Design the piece that lets a levelling foot screw into the hollow bottom rail of a vacuum station's frame.

- The station weighs up to 270 kg and has four feet. On an uneven floor two of them may carry it all, 270 x 9.81 / 2 = 1.3 kN each.
- The rail is steel tube with 2 mm walls and 59.5 mm of clear height inside. Its underside has a 24 mm hole for this piece.
- The foot has an M16 stud, pitch 2 mm, which reaches up to 45 mm above the rail's underside.
- A thin M16 nut, 24 mm over its flats, locks the stud from below.
- The foot is turned for levelling when the station is set up.
- 120 pieces a year, for indoor use.

A 2 mm wall would hold a single turn of an M16 thread, so the foot needs a longer thread that is fixed to the rail.

The sleeve is a slug of S235 bar, sawn to 30 mm and tapped M16 right through, so that the stud can pass on into the rail. S235 welds to the steel rail without special care. The bar is 23.8 mm across and drops into the 24 mm hole with 0.1 mm of play all round, which centres it. In a wall of only 2 mm it could still lean by almost 4°, so a jig holds it upright and at its height for welding. Almost 4 mm of metal remains outside the thread.

It stands 2 mm below the rail. The lock nut then bears on the sleeve's end, and the weld has room in the step above it. The other 28 mm lie in the wall and inside the tube.

The load is small: 1.3 kN on about 660 mm² of thread in shear is 2 MPa.

CAD program (build123d, mm):

```python
"""Foot sleeve. z = 0 is its lower end, 2 mm below the rail's underside."""

from build123d import *

SLEEVE_D = 23.812
SLEEVE_L = 30


def outline(points, plane=Plane.XZ):
    """A closed sketch through the points; a third number rounds that corner."""
    with BuildSketch(plane) as sketch:
        with BuildLine():
            Polyline(*[p[:2] for p in points], close=True)
        make_face()
        for u, v, radius in [p for p in points if len(p) == 3]:
            fillet(sketch.vertices().sort_by_distance((u, v, 0))[0], radius)
    return sketch.sketch


def turn(points, mode=Mode.ADD, arc=360):
    """Revolves a profile of (radius, z) about z."""
    revolve(outline(points), Axis.Z, arc, mode=mode)


def ring(outside, inside, z0, z1, mode=Mode.ADD):
    turn([(inside / 2, z0), (outside / 2, z0), (outside / 2, z1), (inside / 2, z1)], mode)


outside = SLEEVE_D
inside = 16
length = SLEEVE_L

with BuildPart() as tube:
    ring(outside, inside, 0, length)

result = tube.part
```
